This is the horizontal member that ties two corner posts of a machine cabinet across its width, at front and rear and at three heights.

The posts' inner faces are 670 mm apart. Each post face is 40 mm wide with a central slot, 8.2 mm wide between its 4.3 mm lips; an M8 button head can sit behind them. Measured from the left post, two lengthwise bearers of 40 x 40 mm butt against the rail at 55 and 615 mm. Their ends are held by M8 button screws with a 5 mm hexagon socket, which must be tightened from the rail's far side.

At the middle height each bearer end brings up to 300 N. Panel holders, deck bars and feet are clamped along the rail at places that are trimmed in assembly. The number needed is 240 a year, and all six in a cabinet should be interchangeable.

Things are clamped all along this rail, so it is sawn from anodised 40 x 40 T-slot profile, 6063-T6, to the full 670 mm between the posts.

Each end has an M8 thread, 20 mm deep, in the profile's own core hole. An M8 x 20 screw loses 4.3 mm to the post's lip and still engages 15.7 mm, nearly two diameters, which suits aluminium. The square end against the post keeps the rail from tipping. Only the screw's grip keeps it from turning about its own axis or sliding along the post's slot. At 15 N m an M8 pulls with about 9.4 kN. Friction of 0.15 then holds 1.4 kN against the bearer's 300 N. The head presses the thin lips only close round the screw, at a mean radius of about 7 mm, so the grip holds 10 N m against the bearer's twist of 300 N x 20 mm = 6 N m. Both at once take 300 / 1400 + 6 / 10 = 0.8 of the grip, and the bearer's own square end, clamped to the rail, helps against the twist.

Two 7 mm holes cross the rail at 55 and 615 mm, for the key to the bearers' screws. The upper rails carry no bearers but get the same holes, so one drilling jig and one stock item serve all six.

The bearers sit close to the ends, so their load bends the rail little: 300 N x 55 mm = 16.5 N m.

CAD program (CadQuery, mm):

```python
"""Cross rail. Drawn standing: z runs along it from the left post, and x points to the cabinet's rear."""

import cadquery as cq

WIDTH = 750
PROFILE, LIP = 40, 4.3  # T-slot profile 40 x 40, slot 8
INNER = WIDTH / 2 - PROFILE
CROSS_LENGTH = WIDTH - 2 * PROFILE
KEY_HOLE = 7  # the key reaches each concealed screw through the crossing bar
BEARER_X = 280
TAP_DRILL = {3: 2.5, 4: 3.3, 5: 4.2, 6: 5.0, 8: 6.8, 16: 14.0}


def about(half, middle=0):
    return middle - half, middle + half


def t_slot_profile(length):
    mouth, lip, inside, shoulder, floor, depth, core, radius = 8.2, LIP, 20, 7.4, 10.4, 12.2, TAP_DRILL[8], 3
    half = [(mouth / 2, 0), (mouth / 2, lip), (inside / 2, lip), (inside / 2, shoulder), (floor / 2, depth)]
    slot = (
        cq.Workplane("XY")
        .polyline(
            [(PROFILE / 2 - d, w) for w, d in half]
            + [(PROFILE / 2 - d, -w) for w, d in half[::-1]]
        )
        .close()
        .extrude(length)
    )
    profile = (
        cq.Workplane("XY")
        .box(PROFILE, PROFILE, length, centered=(True, True, False))
        .edges("|Z")
        .fillet(radius)
        .faces(">Z")
        .workplane()
        .hole(core)
        .faces(">Z")
        .workplane()
        .rarray(30, 30, 2, 2)
        .rect(5.5, 5.5)
        .cutThruAll()
    )
    for angle in (0, 90, 180, 270):
        profile = profile.cut(slot.rotate((0, 0, 0), (0, 0, 1), angle))
    return profile


def tap_ends(rail, length, m, depth):
    bottom = cq.Workplane("XY").circle(m / 2).extrude(depth)
    top = bottom.translate((0, 0, length - depth))
    return rail.cut(bottom).cut(top)


def cross_holes(rail, size, zs, d):
    holes = (
        cq.Workplane("YZ", origin=(-size / 2, 0, 0))
        .pushPoints([(0, z) for z in zs])
        .circle(d / 2)
        .extrude(size)
    )
    return rail.cut(holes)


def make_cross_rail():
    rail = t_slot_profile(CROSS_LENGTH)
    rail = tap_ends(rail, CROSS_LENGTH, 8, 20)
    return cross_holes(rail, PROFILE, about(BEARER_X, INNER), KEY_HOLE)


result = make_cross_rail()
```
